This gear turns the propeller shaft of a toy quadcopter. Datum: the gear's axis and the underside of its teeth, z up.
- Pinion: nylon, 10 teeth, module 0.3, 20°, profile shift +0.3, axis 9.6 mm away, covering z -1.5 to 2.5. Backlash 0.08 mm.
- Shaft: steel, 1.5 mm and knurled, pressed in from above; its end must stop at z 1.0.
- Lower bush: bronze, 3 mm outside, face at z 5.4. The gear pushes up against it with 0.42 N and needs 0.2 mm end play.
- Motor sleeve: 9 mm across, on the pinion's axis, lower edge at z 2.5.
- It must pass a 17.6 mm hole at assembly.

Peak torque is 5 mN m at 6,350 rpm, with no greasing in service. We use 400,000 a year.

Acetal runs dry against both nylon teeth and a bronze face, and at this number the teeth are moulded, not cut.

The centre distance gives the tooth count: 2 x 9.6/0.3 - 10 = 54. A profile shift of -0.3 matches the pinion and gives a tip diameter of 16.6 mm, which passes the 17.6 mm hole. The tooth force is only 5/8.1 = 0.62 N, so a 2 mm face is ample.

The hub rises to z 5.2, which leaves the 0.2 mm end play, and its top bears on the bush. Its bore is 1.45 mm and blind, with a 1 mm floor: the shaft is pressed until it bottoms, so no gauge is needed.

Rim and hub wall are both about 1.1 mm and the web is 0.9 mm, so the moulding cools evenly. Five 3 mm holes lighten the web.

The model, in CadQuery:

```python
"""Main gear."""

import math
import cadquery as cq

WALL = 0.9
DRAFT = 1
MODULE = 0.3
GEAR_TEETH = 54
SHIFT = 0.3
BACKLASH = 0.08
GEAR_FACE = 2
GEAR_RIM_R = 6.5
GEAR_HUB_D = 3.6
GEAR_HUB_H = 5.2
GEAR_FLOOR = 1
GEAR_HOLES, GEAR_HOLE_D, GEAR_HOLE_R = 5, 3, 4.2
SHAFT_D = 1.5
GRIP = 0.05


def turned(points):
    """A solid of revolution about Z from (radius, height) points."""
    return cq.Workplane("XZ").polyline(points).close().revolve(360, (0, 0), (0, 1))


def teeth_outline(teeth, shift):
    """A spur gear with 20 degree involute flanks; a tooth lies on +x."""
    pressure, pitch_r = math.radians(20), MODULE * teeth / 2
    base_r, tip_r, root_r = pitch_r * math.cos(pressure), pitch_r + MODULE * (0.95 + shift), pitch_r - MODULE * (1.25 - shift)

    def involute(r):
        angle = math.acos(min(base_r / r, 1))
        return math.tan(angle) - angle

    def half(r):
        return (MODULE * (math.pi / 2 + 2 * shift * math.tan(pressure)) - BACKLASH / 2) / (2 * pitch_r) + involute(pitch_r) - involute(r)

    def spot(r, angle):
        return (r * math.cos(angle), r * math.sin(angle))

    radii, step = (root_r, (root_r + tip_r) / 2, tip_r), 2 * math.pi / teeth
    outline = cq.Workplane("XY")
    for k in range(teeth):
        rising, falling = ([spot(r, k * step + s * half(r)) for r in radii] for s in (-1, 1))
        outline = outline.lineTo(*rising[0]) if k else outline.moveTo(*rising[0])
        outline = (
            outline.threePointArc(rising[1], rising[2])
            .lineTo(*falling[2])
            .threePointArc(falling[1], falling[0])
        )
    return outline.close()


gear = teeth_outline(GEAR_TEETH, -SHIFT).extrude(GEAR_FACE)

# drafted recesses on both faces leave a thin web between hub and rim
hub_r = GEAR_HUB_D / 2 + 0.1
slope = (GEAR_FACE - WALL) / 2 * math.tan(math.radians(3))
for web, face in (((GEAR_FACE + WALL) / 2, GEAR_FACE), ((GEAR_FACE - WALL) / 2, 0)):
    gear = gear.cut(turned([(hub_r, face), (GEAR_RIM_R + slope, face), (GEAR_RIM_R, web), (hub_r + slope, web)]))
gear = (
    gear.edges()
    .filter(lambda e: e.geomType() == "CIRCLE" and 0.1 < e.Center().z < GEAR_FACE - 0.1)
    .fillet(0.3)
)

# drafted hub
hub_root_r = GEAR_HUB_D / 2 + (GEAR_HUB_H - GEAR_FACE) * math.tan(math.radians(DRAFT))
gear = gear.union(turned([(0, GEAR_FACE), (hub_root_r, GEAR_FACE), (GEAR_HUB_D / 2, GEAR_HUB_H), (0, GEAR_HUB_H)]))

# holes through the web
gear = gear.cut(
    cq.Workplane("XY")
    .polarArray(GEAR_HOLE_R, 0, 360, GEAR_HOLES)
    .circle(GEAR_HOLE_D / 2)
    .extrude(GEAR_FACE)
)

# blind shaft bore with a lead-in
bore_r, lead = (SHAFT_D - GRIP) / 2, 0.3
gear = gear.cut(
    turned([(0, GEAR_HUB_H), (bore_r + lead, GEAR_HUB_H), (bore_r, GEAR_HUB_H - lead), (bore_r, GEAR_FLOOR), (0, GEAR_FLOOR)])
)

result = gear
```
